- Rope pulley of an engine starter. It winds the rope, and raises and drives a toothed cog. Heights are from the foot of its fixed post.
- Post: 11 mm, but 11.25 mm up to height 3. A washer above it starts at height 16.7 mm.
- Below: a spring case whose top is at height 3.5 mm. The spring's inner coil has an 11.05 mm radius and ends in a hook of 1.55 mm inside radius, which must be drawn anticlockwise.
- Rope: 3 mm, 7 mm knot, pulled with 200 N. Five turns, 0.75 to 0.95 m.
- Cog: 31.2 mm across, with a 14.6 mm bore at its foot, its underside at height 5.8 mm. Four left-handed grooves, 50 mm lead, floors at 13.35 mm radius, 4.35 mm high at the mouth, flanks splayed 20°, 51° long for 36° of turn.
- Flywheel dogs start at height 34 mm.
- Housing: 78 mm across inside, but 73 mm below height 6 mm, where its side vents begin. Cooling air must pass between.
- No unscrewing cores in the tool. 100,000 a year.

One moulding in 30% glass-filled nylon does all of these jobs and runs on the greased post without a bush.

Two turns of rope lie abreast in a 6.2 mm groove on a 45 mm drum. Five turns give 828 mm and stay inside 66 mm flanges, leaving a 6 mm ring for air round the upper flange. Round the lower one, below the vents, the gap is 3.6 mm. The knot sits in a walled pocket, and the rope passes a bell-mouthed hole at the groove's root, so no turn climbs over it.

The hub guides the cog in a 31.6 mm bore. Its four lugs are 14° long and 4 mm high at the root. At 200 N × 29.9 mm each takes about 102 N, or 16 MPa on its end. Windows below them let a straight core form their undersides. Two slides form the groove, and the drum is cored from the back to keep walls even.

Underneath, a snail-shaped arbor draws the spring's hook along by its nose. If the pulley runs backward, the ramp lifts the hook over and spares the strip.

The model, in CadQuery:

```python
"""Pulley. Z = 0 lies 2.5 mm below the foot of the post, which is at FOOT_Z."""

from math import cos, radians, sin, tan
import cadquery as cq

WALL = 2
ROOT_R = 0.5
JOURNAL_D = 11
FOOT_Z = 2.5
SHOULDER_Z = 19.2
CASE_Z = 6
PULLEY_R, PULLEY_T, BACK_Z = 33, 1.7, CASE_Z + 0.6
DRUM_R, GROOVE_W, GROOVE_FLARE = 22.5, 6.2, 0.1  # the rope lies two abreast, with room for a sixth turn
GROOVE_Z = BACK_Z + PULLEY_T
PULLEY_Z = GROOVE_Z + GROOVE_W + PULLEY_T
HUB_R, HUB_ROOT_R, HUB_WALL, HUB_Z = 18.2, 18.5, 1.3, 34.5
GUIDE_R, GUIDE_Z = 15.8, 24.5  # the hub's narrower bore that guides the cog
COLLAR_R, RUNNING_PLAY, END_FLOAT = 7, 0.2, 0.3
GUSSETS, GUSSET_ANGLE, GUSSET_R, GUSSET_H, GUSSET_T = 6, 42.5, 30, 2.7, 1.3
WEB_T = 1.2  # in the hollow drum, under each gusset
POCKET_ANGLE, POCKET_R, POCKET_W, POCKET_H, POCKET_WALL = GUSSET_ANGLE + 30, 30, 13, 7, 1.3  # knot pocket
ROPE_HOLE_D, BELL_R, NOTCH_W = 4.2, 1.2, 3.5
ARBOR_R, ARBOR_LEAD_IN, ARBOR_SLOT_W, ARBOR_SLOT_END = 11, 0.8, 1.2, 125  # snail for the rewind spring
LUGS, LUG_R, LUG_Z, LUG_H, LUG_ARC, FLANK = 4, 13.6, 18.8, 4, 14, 20
COG_R = 15.6
LIFT = 5
LIFT_ARC = 36
LEAD = LIFT * 360 / LIFT_ARC
LUG_ANGLE = -22  # sets the lugs to the starts of the cog's grooves
ROPE_D = 3
ROPE_IN = DRUM_R + ROPE_D / 2


def slope(angle):
    return tan(radians(angle))


def polar(r, angle, z=0):
    return (r * cos(radians(angle)), r * sin(radians(angle)), z)


def spun(body, angle):
    """A body turned about the axis."""
    return body.rotate((0, 0, 0), (0, 0, 1), angle)


def turned(points, start=0, arc=360):
    """An (r, z) outline revolved about the axis; a third number rounds that corner."""
    outline = cq.Wire.makePolygon([cq.Vector(p[0], p[1]) for p in points], close=True)
    section = cq.Sketch().face(outline)
    for r, z, radius in [p for p in points if len(p) == 3]:
        section = section.reset().vertices(cq.selectors.NearestToPointSelector((r, z, 0))).fillet(radius)
    ring = cq.Workplane("XZ").placeSketch(section.reset()).revolve(arc, (0, 0, 0), (0, 1, 0))
    return spun(ring, start)


def wound(points, start, end, lead):
    """An (r, z) outline, as it lies at angle 0, swept along a helix between two angles; a negative lead is left-handed."""
    low = start if lead > 0 else end
    path = cq.Wire.makeHelix(abs(lead), abs(lead) * (end - start) / 360, COG_R, lefthand=lead < 0)
    piece = cq.Workplane("XZ").polyline(points).close().sweep(path, isFrenet=True)
    return spun(piece, low).translate((0, 0, lead * low / 360))


def thread_section(play):
    """Section of a lug, or with play of the groove that it runs in."""
    half = lambda r: LUG_H / 2 + play - (GUIDE_R - r) * slope(FLANK)
    inner, outer = LUG_R - 2 * play, GUIDE_R + 0.5
    return [(inner, LUG_Z - half(inner)), (outer, LUG_Z - half(outer)), (outer, LUG_Z + half(outer)), (inner, LUG_Z + half(inner))]


def lug_window():
    """The way up through the hub's floor by which the mould forms a lug's underside."""
    top = LUG_Z - LEAD * LUG_ARC / 720
    return turned([(LUG_R - 0.5, BACK_Z), (GUIDE_R + 0.35, BACK_Z), (GUIDE_R + 0.15, top), (LUG_R - 0.05, top)], 0, LUG_ARC)


def rope_groove(reach=PULLEY_R + 1):
    """The groove between the flanges, a little wider toward its broken rims."""
    low, high = GROOVE_Z, GROOVE_Z + GROOVE_W
    side = [(PULLEY_R - 0.6, GROOVE_FLARE), (PULLEY_R, 0.5), (reach, 0.5)]
    return turned([(DRUM_R, high, 1), (DRUM_R, low, 1), *[(r, low - flare) for r, flare in side], *[(r, high + flare) for r, flare in side[::-1]]])


def rope_hole():
    """From the back up into the knot pocket, at the groove's root; the rope bends over its bell mouth."""
    r, high = ROPE_HOLE_D / 2, GROOVE_Z + GROOVE_W + GROOVE_FLARE
    bell = r + BELL_R + 0.05
    hole = turned([(0, BACK_Z), (bell + 0.15, BACK_Z), (bell, high), (r + 0.02, high, BELL_R), (r, PULLEY_Z), (0, PULLEY_Z)])
    return hole.translate(polar(ROPE_IN, POCKET_ANGLE))


def drum_hollows():
    """Cored from the back between hub and drum, clear of the rope hole."""
    inner, outer, top = GUIDE_R + PULLEY_T, DRUM_R - PULLEY_T, PULLEY_Z - PULLEY_T
    webs = (
        cq.Workplane("XY", origin=(0, 0, BACK_Z))
        .polarArray(DRUM_R - WALL, GUSSET_ANGLE, 360, GUSSETS)
        .rect(10, WEB_T)
        .extrude(top - BACK_Z, taper=-1)
    )
    boss = (
        cq.Workplane("XY", origin=polar(ROPE_IN, POCKET_ANGLE, BACK_Z))
        .circle(ROPE_HOLE_D / 2 + BELL_R + PULLEY_T)
        .extrude(top - BACK_Z, taper=-1)
    )
    hollows = turned([(inner, BACK_Z), (outer, BACK_Z), (outer - 0.15, top, ROOT_R), (inner + 0.15, top, ROOT_R)])
    return hollows.cut(webs).cut(boss)


def arbor():
    """A snail: its nose draws the spring's hook along, and its ramp lifts the hook over when the pulley runs back."""
    inner = ARBOR_R - WALL
    corners = [(-ARBOR_R, 0), (ARBOR_R, 0), (inner, 0), (-inner, 0), polar(COLLAR_R + ARBOR_SLOT_W, ARBOR_SLOT_END)]
    sleeve_start = polar(COLLAR_R, ARBOR_SLOT_END)
    sleeve_middle = polar(COLLAR_R, (ARBOR_SLOT_END + 360) / 2)
    edge = (
        cq.Workplane("XY", origin=(0, 0, BACK_Z))
        .moveTo(*sleeve_start[:2])
        .threePointArc(sleeve_middle[:2], (COLLAR_R, 0))
    )
    for corner in (*corners, sleeve_start):
        edge = edge.tangentArcPoint(corner[:2], relative=False)
    snail = edge.close().extrude(FOOT_Z - BACK_Z, taper=1)
    return snail.cut(turned([(ARBOR_R - ARBOR_LEAD_IN, FOOT_Z), (ARBOR_R, FOOT_Z), (ARBOR_R, FOOT_Z + 2 * ARBOR_LEAD_IN)]))


bore, collar_z = (JOURNAL_D + RUNNING_PLAY) / 2, SHOULDER_Z - END_FLOAT

pocket_outside = cq.Sketch().rect(POCKET_R - HUB_R + 3, POCKET_W).vertices().fillet(1.8).reset()
pocket_inside = cq.Sketch().rect(2 * (POCKET_R - POCKET_WALL), POCKET_W - 2 * POCKET_WALL).vertices().fillet(0.6).reset()
pocket = (
    cq.Workplane("XY", origin=((HUB_R - 3 + POCKET_R) / 2, 0, PULLEY_Z))
    .placeSketch(pocket_outside)
    .extrude(POCKET_H, taper=1)
    .cut(cq.Workplane("XY", origin=(0, 0, PULLEY_Z)).placeSketch(pocket_inside).extrude(POCKET_H, taper=-1))
    .cut(cq.Workplane("XY").circle(HUB_R - 0.5).extrude(HUB_Z))
)

gusset = (
    cq.Workplane("XY", origin=(0, 0, PULLEY_Z))
    .rect(2 * GUSSET_R, GUSSET_T)
    .extrude(GUSSET_H, taper=1)
    .intersect(turned([(HUB_R - 0.5, PULLEY_Z), (GUSSET_R, PULLEY_Z), (HUB_R - 0.5, PULLEY_Z + GUSSET_H)], -10, 20))
)

# collar, floor, the two flanges, the hub and the arbor, bored through for the post
pulley = turned([(0, BACK_Z), (PULLEY_R, BACK_Z), (PULLEY_R, PULLEY_Z), (HUB_ROOT_R, PULLEY_Z, ROOT_R), (HUB_R, HUB_Z), (HUB_R - HUB_WALL, HUB_Z),
                 (HUB_R - HUB_WALL - 0.1, GUIDE_Z + 2), (GUIDE_R + 0.15, GUIDE_Z), (GUIDE_R, GROOVE_Z, ROOT_R),
                 (COLLAR_R, GROOVE_Z, 0.3), (COLLAR_R - 0.1, collar_z), (0, collar_z)])
pulley = pulley.union(arbor())
pulley = pulley.cut(turned([(0, FOOT_Z), (bore + 0.35, FOOT_Z), (bore + 0.15, FOOT_Z + 0.4), (bore, collar_z), (0, collar_z)]))
pulley = pulley.cut(rope_groove()).cut(drum_hollows())
for i in range(GUSSETS):
    pulley = pulley.union(spun(gusset, GUSSET_ANGLE + i * 360 / GUSSETS))

# knot pocket with its rope hole, and the rim notch for preloading
notch = cq.Workplane("XY", origin=(-PULLEY_R, 0, PULLEY_Z)).slot2D(2 * NOTCH_W, NOTCH_W).extrude(-PULLEY_T)
pulley = pulley.union(spun(pocket, POCKET_ANGLE)).cut(rope_hole()).cut(spun(notch, POCKET_ANGLE))

# lugs that lift and drive the cog
window, lug = lug_window(), wound(thread_section(0), 0, LUG_ARC, -LEAD)
for i in range(LUGS):
    angle = LUG_ANGLE + i * 360 / LUGS
    pulley = pulley.cut(spun(window, angle)).union(spun(lug, angle))

result = pulley
```
